The front feet of a 19 litre gas engine stand closer together than the rubber mounts that carry them. This part bridges the difference.

- Datum: the engine's centre line, and the mounts' tops.
- Mounts: centres 490 mm to each side, 100 mm in diameter, each with an M16 thread in its top.
- Engine feet: undersides 15 mm above the mounts' tops. Their M16 bolts are 290 mm to each side, with nuts below. The feet are 88 mm long in the engine's direction.
- Two upright ribs, 15 mm thick, will be joined to the part's underside. They are centred 40 mm ahead of and behind its middle, and end 410 mm to each side.
- The frame's rails are 570 mm to each side, and the engine rocks by up to 8 mm.
- Load: 6.9 kN at each mount, plus shocks when the set is winched.
- Outdoors.
- 150 a year.

Feet and mounts leave exactly 15 mm of height, so the part is a flat 15 mm plate of S235, 1,090 x 120 mm. It is plasma cut, and its four 17.5 mm holes are drilled.

- **Bending:** the plate alone couldn't bridge the 200 mm from foot to mount: 6,900 x 200 / 3,844 mm3 = 359 MPa at the hole, above its yield. The ribs carry that part. Beyond their ends the plate works alone over the last 80 mm, at 6,900 x 80 / 4,500 = 123 MPa. This is its most stressed place, and the margin there is for shocks.
- **Width:** 120 mm leaves 12.5 mm outside each rib for a weld, and covers the 88 mm feet.
- **Holes:** all four lie on the middle line. The feet's nuts thus sit between the ribs, which are 65 mm apart inside.
- **Length:** the ends reach 5 mm past the mounts and stay 25 mm off the rails, more than the engine rocks.

The model, in build123d:

```python
"""Front beam."""

from math import radians, tan
from build123d import *

X = Vector(1, 0, 0)
Y = Vector(0, 1, 0)
Z = Vector(0, 0, 1)
NEAR, FAR = BOTH = (-1, 1)
ADD, CUT = Mode.ADD, Mode.SUBTRACT
CLEAR = {4: 4.5, 5: 5.5, 6: 6.6, 8: 9, 10: 11, 12: 13.5, 16: 17.5}
MOUNT_Y = 490
BEAM_W = 120
BEAM_T = 15
FOOT_REACH = 545
ENGINE_FOOT_Y = 290


def route(points, radii, closed=False):
    """A wire through points, with its corners rounded."""
    spots, corners, edges = [Vector(p) for p in points], [], []
    for k, (p, r) in enumerate(zip(spots, radii)):
        if r and (closed or 0 < k < len(spots) - 1):
            u, v = (spots[k - 1] - p).normalized(), (spots[(k + 1) % len(spots)] - p).normalized()
            setback = r / tan(radians(u.get_angle(v)) / 2)
            corners.append((p + u * setback, -u, p + v * setback))
        else:
            corners.append((p, None, p))
    for k, (start, heading, end) in enumerate(corners):
        following = corners[(k + 1) % len(corners)][0]
        if heading is not None:
            edges.append(Edge.make_tangent_arc(start, heading, end))
        if (closed or k < len(corners) - 1) and (following - end).length > 1e-6:
            edges.append(Edge.make_line(end, following))
    return Wire(edges)


def outline(corners):
    """A sketch with these corners; a third number rounds the corner."""
    if not isinstance(corners, list):
        return corners
    return Face(route([c[:2] for c in corners], [sum(c[2:]) for c in corners], closed=True))


def oblong(u0, u1, v0, v1, r=0):
    return [(u, v, r) if r else (u, v) for u, v in ((u0, v0), (u1, v0), (u1, v1), (u0, v1))]


def centred(wide, high, r=0, u=0, v=0):
    return oblong(u - wide / 2, u + wide / 2, v - high / 2, v + high / 2, r)


def disc(d, u=0, v=0):
    return Pos(u, v) * Face(Wire.make_circle(d / 2))


def pad(axis, start, end, *sketches, mode=ADD):
    """Extrudes sketches along an axis. They are drawn in (y, z), (x, z) or (x, y)."""
    plane = Plane(axis * start, x_dir=Y if axis == X else X, z_dir=-Y if axis == Y else axis)
    extrude([plane * outline(sketch) for sketch in sketches], end - start, dir=axis, mode=mode)


def plate(sketch, t, *cutouts, axis=Z):
    with BuildPart() as piece:
        pad(axis, 0, t, sketch)
        if cutouts:
            pad(axis, 0, t, *cutouts, mode=CUT)
    return piece.part


result = plate(centred(BEAM_W, 2 * FOOT_REACH, 10), BEAM_T, *[disc(CLEAR[16], 0, side * y) for y in (MOUNT_Y, ENGINE_FOOT_Y) for side in BOTH])
```
